When a motorcycle's rear damper nears the end of its stroke, a rubber bump stop with a 25 mm tip strikes the mouth of the damper tube. This part covers that mouth, takes the blow and holds a loose steel plate in place.

The plate, 35.2 mm across and 4 mm thick with a 16 mm hole, lies against the mouth. The tube is 37 mm outside, with a groove of 35.6 mm root from 8 to 11 mm behind the mouth. A 14 mm rod slides through the middle. A dust sleeve with a bore of 40 mm at its narrowest passes over the outside.

The blow reaches about 3 kN and comes through the rubber. Some water and grit get in. Yearly need: 60,000, fitted after the damper has been filled.

The plate does the bending work, so the cap can be thin: a cup drawn from 1 mm DC01 and zinc plated. Its floor is squeezed between rubber and plate and needs little strength of its own.

The bore is 37.3 mm, an easy fit on the tube, and the outside of 39.3 mm still passes through the dust sleeve. The corner has a 2 mm outside radius and 1 mm inside. The plate stands 1 mm clear of the wall, so it lies flat on the floor and not on that radius. A 16 mm hole leaves 1 mm a side round the rod.

The cap is 15 mm high. Its last 2.5 mm are rolled inward by 0.75 mm into the tube's groove. This holds cap and plate without heat, which matters next to seals and a filled damper.

The model, in CadQuery:

```python
"""Striker cap."""

import cadquery as cq

STRIKER_T = 1
STRIKER_H = 15
STRIKER_R = 1
STRIKER_HOLE = 16
STRIKER_BORE = 37.3
RIM_L = 2.5
RIM_IN = 0.75


def disc(d, z0, z1):
    """A round boss or bore on the axis of the piece being built."""
    return cq.Workplane("XY", origin=(0, 0, z0)).circle(d / 2).extrude(z1 - z0)


def rolled_rim(bore, t, z, length, rolled):
    """The end of a thin wall above z, leaning in by so much."""
    return (
        cq.Workplane("XZ")
        .polyline([
            (bore / 2, z),
            (bore / 2 + t, z),
            (bore / 2 + t - rolled, z + length),
            (bore / 2 - rolled, z + length),
        ])
        .close()
        .revolve(360, (0, 0, 0), (0, 1, 0))
    )


def cup(d, h, t, r):
    """A drawn cup, its floor on z = 0, with the outside radius r."""
    outside = disc(d, 0, h).faces("<Z").edges().fillet(r)
    inside = disc(d - 2 * t, t, h).faces("<Z").edges().fillet(r - t)
    return outside.cut(inside)


result = (
    cup(STRIKER_BORE + 2 * STRIKER_T, STRIKER_H - RIM_L, STRIKER_T, STRIKER_R + STRIKER_T)
    .union(rolled_rim(STRIKER_BORE, STRIKER_T, STRIKER_H - RIM_L, RIM_L, RIM_IN))
    .faces("<Z")
    .workplane(origin=(0, 0, 0))
    .hole(STRIKER_HOLE)
)
```
